- Lever that lets coins (21.25 × 1.67 mm) fall one at a time into a coin press.
- Datum: its pivot, seen from the front. Pin 7.94 mm, with 4.3 mm between collar and clip.
- Timing ring: 54 mm across, centred 18 mm left and 35 mm below, with four notches 2.2 mm deep. The lever follows it 40 degrees above the ring's horizontal, on the right.
- Coin passage: 10.5 to 13.5 mm right; its housing starts at 9 mm. A slot for the lever goes right through the housing, 71.6 to 79 mm up and 6 mm wide. The waiting coin's top is 73.5 mm up. When a notch comes, the lever must bar the next coin just above that.
- A separate lower finger holds the waiting coin. Two M3 screws fix it, 95 mm up, 11 and 20 mm left.
- Spring: 52 mm between hooks, about 3 N, from a post 53 mm right and 4.8 mm up.
- 60 a year.

One flat lever can do the timing and the barring. It is 4 mm plate, which leaves 0.3 mm of play on the pin.

A nose with a 3 mm radius rides on the ring. It sits 16.5 mm from the pivot, so a notch 2.2 mm deep swings the lever about 8.7 degrees. At 76 mm up, that moves the upper finger 11.5 mm. Its tip rests 8.8 mm right of the pivot, just outside the housing, and crosses the whole passage after about 3.5 degrees. The finger is 2.5 mm high and enters about 1 mm above the waiting coin.

The arm leans left as it rises, so that it stays clear of the housing when it swings. Its top carries two M3 threads for the lower finger. The spring hooks in 12 mm above the pivot.

The steel is 16MnCr5, laser-cut. Nose and hub are case-hardened against wear, and the bore is then ground. The threads stay soft.

The model, in CadQuery:

```python
"""Gate. Its nose drops into the ring's notches. The upper finger then goes between the waiting coin and the next, before the lower one lets go."""

from math import atan2, cos, degrees, radians, sin
import cadquery as cq


def polar(radius, angle):
    return cq.Vector(radius * cos(radians(angle)), radius * sin(radians(angle)), 0)


RING_R = 27
LEVER_T = 4
PIVOT_D = 8
HOOK_D = 2
GATE_AT = cq.Vector(18, 35, 0)
GATE_HOOK = (1.5, 12)
GATE_NOSE_R = 3
FINGER_TIP = 8.8
UPPER_FINGER = (76, 2.5)
YOKE_Z = 95
YOKE_H = 9
YOKE_LEFT = -25
YOKE_SCREWS = [(x, YOKE_Z) for x in (-20, -11)]
GATE_NOSE = polar(RING_R + GATE_NOSE_R, 40) - GATE_AT

(z, w), top, under = UPPER_FINGER, YOKE_Z + YOKE_H / 2, YOKE_Z - YOKE_H / 2

nose = (
    cq.Workplane("XY")
    .moveTo(GATE_NOSE.x / 2, GATE_NOSE.y / 2)
    .slot2D(GATE_NOSE.Length + 2 * GATE_NOSE_R, 2 * GATE_NOSE_R, degrees(atan2(GATE_NOSE.y, GATE_NOSE.x)))
    .extrude(LEVER_T)
)
arm = (
    cq.Workplane("XY")
    .polyline([(-6, 0), (6, 0), (-7, top), (YOKE_LEFT, top), (YOKE_LEFT, under), (-14, under)])
    .close()
    .extrude(LEVER_T)
)
finger = (
    cq.Workplane("XY", origin=(0, z, 0))
    .box(2 * FINGER_TIP, w, LEVER_T, centered=(True, True, False))
    .edges("|Z")
    .fillet(1)
)
gate = cq.Workplane("XY").circle(7).extrude(LEVER_T).union(nose).union(arm).union(finger)

for places, d in (([(0, 0)], PIVOT_D), ([GATE_HOOK], HOOK_D), (YOKE_SCREWS, 3)):
    gate = gate.cut(cq.Workplane("XY").pushPoints(places).circle(d / 2).extrude(LEVER_T))

result = gate
```
